- Outer skin of the main pad of a treatment table. Patients lie on it, and it is wiped with disinfectant after each one.
- Core to be covered: an 18 mm plywood board, 1,329 x 618 mm, with foam on top. Corner radii are about 280 mm at the foot end and 25 mm at the head end.
- Foam: upright sides to 26 mm above the underside, then a rounded edge that reaches in 95 mm at the ends and 100 mm at the sides, up to a flat top at 81 mm.
- The board lies flat on a steel frame. Its underside can be recessed along the edge to suit the cover.
- A cloth flap is sewn to the head end before the core goes in.
- One per table: 300 a year.

The skin must wipe clean and follow edges that curve both ways. Vinyl-coated cloth about 1 mm thick, on a knitted back, does both. The knit stretches over the rounded edge and the corners, so the top needs no seams that would collect dirt.

The cover goes over the top, down the sides and 20 mm under the board, where it is stapled. 20 mm gives the staples a hold and keeps them away from the board's edge. It is also less than the 25 mm corner radius, so the turned-under edge still runs round the tight corners in a curve of 5 mm.

The rest of the underside stays open. With the board recessed by the cloth's thickness, the pad lies flat on its frame.

The cloth is cut flat, drawn over the core by hand and stapled, which needs no tooling.

CAD program (build123d, mm):

```python
"""Body cover."""

from math import cos, radians, sin, tan
from build123d import *

sind, cosd, tand = (lambda a, f=f: f(radians(a)) for f in (sin, cos, tan))
BOARD = 18
UPRIGHT = 8
SKIN = 1
WRAP = 20
BODY_PAD = ([(-745, -310, 280), (586, -310, 25), (586, 310, 25), (-745, 310, 280)], 82, (95, 100))
FACE_X = 340
FACE_L = 190
FACE_W = 126
FACE_SEAM = 5  # the FACE sizes are for a pad with a breathing hole; this one has none


def outline(corners):
    """A face from corners (x, y) or (x, y, radius)."""
    with BuildSketch() as s:
        with BuildLine():
            Polyline(*[c[:2] for c in corners], close=True)
        make_face()
        for x, y, *r in corners:
            if r:
                fillet(s.vertices().sort_by_distance((x, y, 0))[0], r[0])
    face = s.face()
    return face if face.normal_at().Z > 0 else -face


def plan(pad, inset=0):
    face = outline(pad[0])
    return Face(face.outer_wire().offset_2d(-inset)) if inset else face


def face_hole(grow=0):
    with BuildSketch() as s:
        with Locations((FACE_X, 0)):
            SlotOverall(FACE_L + 2 * grow, FACE_W + 2 * grow)
    return s.face()


def cushion(pad, inset, bottom):
    """The pad's shape from bottom upward, inset below its skin: upright sides, then a quarter ellipse to the flat top."""
    corners, height, reach = pad
    box = plan(pad).bounding_box()
    mid, half = box.center(), box.size / 2
    shoulder = max(BOARD + UPRIGHT, height - 1.5 * reach[1])
    with BuildPart() as p:
        for angle in range(0, 91, 15):
            kx, ky = (1 - r * (1 - cosd(angle)) / h for r, h in zip(reach, half))
            ring = [(mid.X + (x - mid.X) * kx, mid.Y + (y - mid.Y) * ky, r * min(kx, ky)) for x, y, r in corners]
            with BuildSketch(Plane.XY.offset(shoulder + (height - inset - shoulder) * sind(angle))):
                add(plan([ring], round(inset * cosd(angle), 2)))
        loft()
        extrude(p.faces().sort_by(Axis.Z)[0], shoulder - bottom)
    return p.part


pad = BODY_PAD
breathing = False

with BuildPart() as p:
    add(cushion(pad, 0, 0))
    fillet(p.edges().group_by(Axis.Z)[0], SKIN)
    add(cushion(pad, SKIN, SKIN), mode=Mode.SUBTRACT)
    extrude(plan(pad, WRAP), SKIN, (0, 0, 1), mode=Mode.SUBTRACT)
    if breathing:
        extrude(face_hole(FACE_SEAM), pad[1], (0, 0, 1), mode=Mode.SUBTRACT)

result = p.part
```
